Background: a pool robot rolls on four undriven wheels over wet, often slimy tile. The tyres must hold it against side-slip, because a skewed axle steers it.

Mm, measured outward along the axle from the wheel's inner face.
- Drum: 96.4 across at 0, tapering to 95.6 at 33.
- From 33 to 37 stands a disc 89 across. It has three notches 120 degrees apart, open at the rim and 4 deep, each 10 wide at radius 33.5 and 25 wide at radius 48.
- Rolling radius when fitted: 53.5 to 55, set by the axle's height.
- The tyre must not creep round the drum or walk off it. It is fitted by hand, without adhesive.
- Up to 150 N on one tyre when the full robot is set down on stone.
- Chlorinated water, sun, 5 to 35 °C.
- 120,000 a year.

No glue means that the tyre has to hold by stretch and shape. I mould it in TPE with a bore about 1.1 mm smaller in radius than the drum, so it sits there stretched by a little over 2%.

Stretch alone could creep, so three lugs on the outer side fill the wheel's notches, 0.2 mm smaller all round. They lock the tyre against turning. A lip joins them over the drum's outer end and keeps the tyre from walking inward. With that lip alone, only the stretch would keep it from walking outward, down the drum's taper and off the wheel. So a second lip sits behind the drum's inner end, 1.5 mm thick and reaching in to radius 45 as moulded. The wheel well has room for that, and the lip stretches only 7% on its way over the drum.

For grip, 24 grooves cross the tread and let water and slime out. Their edges run the way the tyre would side-slip, so they hardly bite in that direction: the hold there rests on the TPE itself, and has still to be tried on slimy tile. Towards each edge the grooves are 5 mm wide and up to 3.1 mm deep, and across the middle about 2.4 mm wide and 1.6 mm deep. Nearly 3 mm of material stays under the deepest part, so the band holds its tension. The tread is slightly crowned. The mould parts at its middle, where the tyre is largest, so both halves draw off along the grooves. The second lip keeps the core from drawing straight out of the bore: once both halves are clear, the tyre has to be stripped off it, which stretches that lip by 5%.

The model, in FreeCAD:

```python
"""Tyre."""

from math import radians, sin, tan
import FreeCAD as App
import Part
from FreeCAD import Vector

DRAFT = 1  # degrees, on moulded walls
WHEEL_R = 53.5
WHEEL_W = 37
LIP_R = 44.5
DISH = 4
TYRE_BORE_R = 46.8  # before it is stretched onto the drum
INNER_LIP_R, INNER_LIP_T = 45, 1.5  # behind the drum's inner end: it keeps the tyre from walking outward
TREADS, FACE_Z = 24, WHEEL_W - DISH
NOTCH = [(5, 33.5), (12.5, 48), (-12.5, 48), (-5, 33.5)]


def rect(x0, x1, y0, y1):
    return [(x0, y0), (x1, y0), (x1, y1), (x0, y1)]


def pair(half):
    """An outline from its half, mirrored about the sketch's second axis."""
    return [*half, *[(-p[0], *p[1:]) for p in reversed(half) if p[0]]]


def sketch(points):
    """A wire in XY from its corners (u, v) or (u, v, radius)."""
    if sum(a[0] * b[1] - b[0] * a[1] for a, b in zip(points, [*points[1:], points[0]])) < 0:
        points = points[::-1]
    corners = []
    for i, p in enumerate(points):
        here = Vector(p[0], p[1], 0)
        if len(p) > 2:
            radius = p[2]
            before, after = points[i - 1], points[(i + 1) % len(points)]
            back = (Vector(before[0], before[1], 0) - here).normalize()
            on = (Vector(after[0], after[1], 0) - here).normalize()
            half = back.getAngle(on) / 2
            corners.append([here + back * (radius / tan(half)),
                            here + (back + on).normalize() * (radius / sin(half) - radius),
                            here + on * (radius / tan(half))])
        else:
            corners.append([here])
    edges = []
    for a, b in zip(corners, [*corners[1:], corners[0]]):
        if len(a) == 3:
            edges.append(Part.Arc(*a).toShape())
        if (b[0] - a[-1]).Length > 1e-6:
            edges.append(Part.LineSegment(a[-1], b[0]).toShape())
    return Part.Wire(edges)


def grown(points, by):
    """An outline moved outward, with its corner radii."""
    turn = 1 if sum(a[0] * b[1] - b[0] * a[1] for a, b in zip(points, [*points[1:], points[0]])) > 0 else -1
    out = []
    for i, p in enumerate(points):
        before, after = points[i - 1], points[(i + 1) % len(points)]
        a = Vector(p[0] - before[0], p[1] - before[1], 0).normalize()
        b = Vector(after[0] - p[0], after[1] - p[1], 0).normalize()
        shift = Vector(a.y + b.y, -a.x - b.x, 0) * (turn * by / (1 + a.dot(b)))
        out.append((p[0] + shift.x, p[1] + shift.y, *[max(r + by * (1 if a.cross(b).z * turn > 0 else -1), 0.3) for r in p[2:]]))
    return out


def prism(z, points, depth, r=0, taper=DRAFT):
    """An outline extruded from height z, narrowing by the draft; r rounds its corners."""
    if r:
        points = [(*p, r) for p in points]
    start = sketch(points).translated(Vector(0, 0, z))
    end = sketch(grown(points, -abs(depth) * tan(radians(taper)))).translated(Vector(0, 0, z + depth))
    return Part.makeLoft([start, end], True, True)


def spun(points):
    """A half section (radius, height) revolved about Z."""
    face = Part.Face(sketch(points)).rotated(Vector(0, 0, 0), Vector(1, 0, 0), 90)
    return face.revolve(Vector(0, 0, 0), Vector(0, 0, 1), 360)


def polar(shape, count, start=0):
    """Copies of a shape, evenly turned about Z."""
    return [shape.rotated(Vector(0, 0, 0), Vector(0, 0, 1), start + i * 360 / count) for i in range(count)]


cuts = []
for z, way in ((-0.5, 1), (WHEEL_W + 0.5, -1)):
    cuts.append(prism(z, rect(WHEEL_R - 3.6, WHEEL_R + 3, -2.5, 2.5), way * 11.5, r=0.8, taper=1.5))
    cuts.append(prism(z + way * 9.5, rect(WHEEL_R - 1.8, WHEEL_R + 3, -0.6, 2), way * (WHEEL_W / 2 - 9)))
groove = cuts[0].multiFuse(cuts[1:])

part = spun([(TYRE_BORE_R + 0.3, 0), (INNER_LIP_R, 0), (INNER_LIP_R + 0.1, -INNER_LIP_T), (TYRE_BORE_R + 1.7, -INNER_LIP_T, 0.8), (TYRE_BORE_R + 1.9, 0),
    (WHEEL_R - 2, 0, 3), (WHEEL_R - 0.3, 9, 30), (WHEEL_R - 0.03, 16), (WHEEL_R, WHEEL_W / 2), (WHEEL_R - 0.03, 21),
    (WHEEL_R - 0.4, 27, 20), (WHEEL_R - 2.6, WHEEL_W - 0.5, 4),
    (LIP_R + 0.2, WHEEL_W - 0.5), (LIP_R + 0.1, FACE_Z), (TYRE_BORE_R - 0.1, FACE_Z)])

key = prism(FACE_Z, grown(NOTCH, -0.2), DISH - 0.5, r=2).common(
    Part.makeCylinder(TYRE_BORE_R + 0.2, DISH, Vector(0, 0, FACE_Z)))
part = part.multiFuse(polar(key, 3))
pocket = prism(WHEEL_W - 0.5, pair([(2.6, 36.5), (8, 47)]), -1, r=1.2, taper=20)
part = part.cut(polar(pocket, 3))
part = part.cut(polar(groove, TREADS, 180 / TREADS))

result = part
Part.show(result)
```
